Design the fixed part of a drone's outrunner motor: it carries the stator and both bearings. Heights are from the mounting face, up toward the propeller.

- Below: a 3 mm deck with a 26 mm centring hole, four 4.5 mm holes on a 34 mm circle at 45, 135, 225 and 315 degrees, and three motor leads, 3.4 mm thick, at 26 mm radius, at -20, 0 and 20 degrees.
- Stator: 27 mm bore, from 7 to 22 mm high. Its windings hang down to 4 mm, between 22 and 29.5 mm radius.
- Bearings: two of 10 x 22 x 6 mm. The shaft puts their outer faces at -2 and 24 mm. A wave spring, 1 mm high when fitted, preloads the upper one.
- The turning magnet ring, 72 mm outside, begins at 4.5 mm.

Thrust is 100 N upward and torque 3 N m. It works in spray and dust. Make 900 a year.

Bearings, stator and centring spigot must share one axis, so this is a turned piece of 6061, with the hole patterns milled after. The bearing seats are masked when it is anodised.

The lower bearing is pressed into a 21.99 mm seat, against a land of 19.6 mm bore. Thrust pulls the shaft up, so it pushes that bearing onto the land and not out of its seat. The upper one slides in 22.01 mm and rests on its spring. The tube round them is 26.94 mm outside, a slip fit for bonding the stator, with a wall of about 2.5 mm.

The flange is 72 mm across and 3.5 mm thick. That leaves 0.5 mm under the windings and 1 mm under the magnet ring. A 42 mm step carries the stator at 7 mm, and gives the four M4 threads that full depth. At 3 N m each screw sees 44 N across. A 25.94 mm spigot enters the deck by 2 mm.

The part in FreeCAD (millimetres):

```python
"""Motor base. The mounting face is at z = 1, so each z here is 1 mm more than the height from that face."""

import math
import FreeCAD as App
import Part
from FreeCAD import Vector

POD_D = 72
POD_TOP = 1
BASE_SCREW_R, PILOT_D = 17, 26
PHASE_R = 26
PHASE_ANGLES = (-20, 0, 20)
PHASE_HOLE = 4
BASE_TOP, SEAT_D, SEAT_TOP, SPINDLE_D, SPINDLE_TOP, PILOT_BOTTOM = 4.5, 42, 8, 27, 25, -1
BEARING_D = 22
BEARING_WIDTH = 6
BEARING_LAND = 19.6
BEARING_SEAT, BEARING_SLIDE = BEARING_D - 0.01, BEARING_D + 0.01  # the lower outer ring is pressed in; the upper one floats on a wave spring
WAVE_SPRING = (17.5, 21.6, 1)
SLIP = 0.06  # off the diameter of each spigot
PILOT_FIT, SPINDLE_FIT = (d - SLIP for d in (PILOT_D, SPINDLE_D))


def turned(*corners):
    """A solid of revolution about z through corners (radius, z)."""
    points = [Vector(r, 0, z) for r, z in corners]
    face = Part.Face(Part.makePolygon(points + points[:1]))
    return face.revolve(Vector(0, 0, 0), Vector(0, 0, 1), 360)


def on_circle(radius, angles=(45, 135, 225, 315)):
    return [Vector(radius * math.cos(math.radians(angle)), radius * math.sin(math.radians(angle)), 0) for angle in angles]


BASE_SCREWS = on_circle(BASE_SCREW_R)
PHASE_HOLES = on_circle(PHASE_R, PHASE_ANGLES)

seat, slide, land, pilot, spindle = BEARING_SEAT / 2, BEARING_SLIDE / 2, BEARING_LAND / 2, PILOT_FIT / 2, SPINDLE_FIT / 2
lower, upper = PILOT_BOTTOM + BEARING_WIDTH, SPINDLE_TOP - BEARING_WIDTH - WAVE_SPRING[2]
base = turned((seat + 0.3, PILOT_BOTTOM), (pilot - 0.3, PILOT_BOTTOM), (pilot, PILOT_BOTTOM + 0.3), (pilot, POD_TOP), (POD_D / 2 - 0.5, POD_TOP), (POD_D / 2, POD_TOP + 0.5),
              (POD_D / 2, BASE_TOP - 0.5), (POD_D / 2 - 0.5, BASE_TOP), (SEAT_D / 2, BASE_TOP), (SEAT_D / 2, SEAT_TOP), (spindle, SEAT_TOP), (spindle, SPINDLE_TOP - 0.5),
              (spindle - 0.5, SPINDLE_TOP), (slide + 0.3, SPINDLE_TOP), (slide, SPINDLE_TOP - 0.3), (slide, upper), (land, upper), (land, lower), (seat, lower), (seat, PILOT_BOTTOM + 0.3))
holes = [Part.makeCylinder(2, SEAT_TOP, p) for p in BASE_SCREWS]
holes += [Part.makeCylinder(PHASE_HOLE / 2, SEAT_TOP, p) for p in PHASE_HOLES]

result = base.cut(holes)
Part.show(result)
```
